- Keeps a vise's lead screw from sliding forward when the jaw is opened, and sets its end play to between 0.05 and 0.1 mm.
- Datum: machined face on the vise body, 36 mm across, square to the screw.
- Screw: M24 x 1.5 male thread. The handle's hexagon begins 14 mm behind the face.
- The handle socket, 29 mm in diameter, butts against the collar's rear.
- Load: jaw drag on opening only; allow 500 N. The clamping thrust goes elsewhere.
- It turns with the screw against the oiled face and must not creep round on its thread.
- It sits outside the body, so it gets wet with coolant.
- One per vise, 3,000 a year.

End play within 0.05 mm asks for adjustment, not for a fixed shoulder or a retaining ring. On an M24 x 1.5 thread, 20 degrees of turn is 0.08 mm, so the fitter runs the collar up snug and backs it off.

- A radial M5 set screw at mid-length locks it. Its brass tip spares the screw's thread.
- The outside is 33 mm. That stays on the 36 mm face and leaves a 4.5 mm wall, over five turns of M5 thread.
- The length is 14 mm, all the room before the hexagon, so the handle has a stop.
- Both outer edges have a 0.6 mm chamfer, so the collar can go on either way round.
- The load is small, so free-cutting steel will do, turned from bar, cross tapped and blackened.

The part in CadQuery (millimetres):

```python
"""Collar."""

import cadquery as cq

EDGE = 0.6
COLLAR_D, COLLAR_L = 33, 14
COLLAR_BORE = 24
COLLAR_SCREW = (5, 5)

screw_hole = (
    cq.Workplane("XZ", origin=(0, 0, COLLAR_L / 2))
    .circle(COLLAR_SCREW[0] / 2)
    .extrude(-COLLAR_D)
)

collar = (
    cq.Workplane("XY")
    .circle(COLLAR_D / 2)
    .extrude(COLLAR_L)
    .edges("%CIRCLE")
    .chamfer(EDGE)
    .faces(">Z")
    .workplane()
    .hole(COLLAR_BORE)
    .cut(screw_hole)
)

result = collar
```
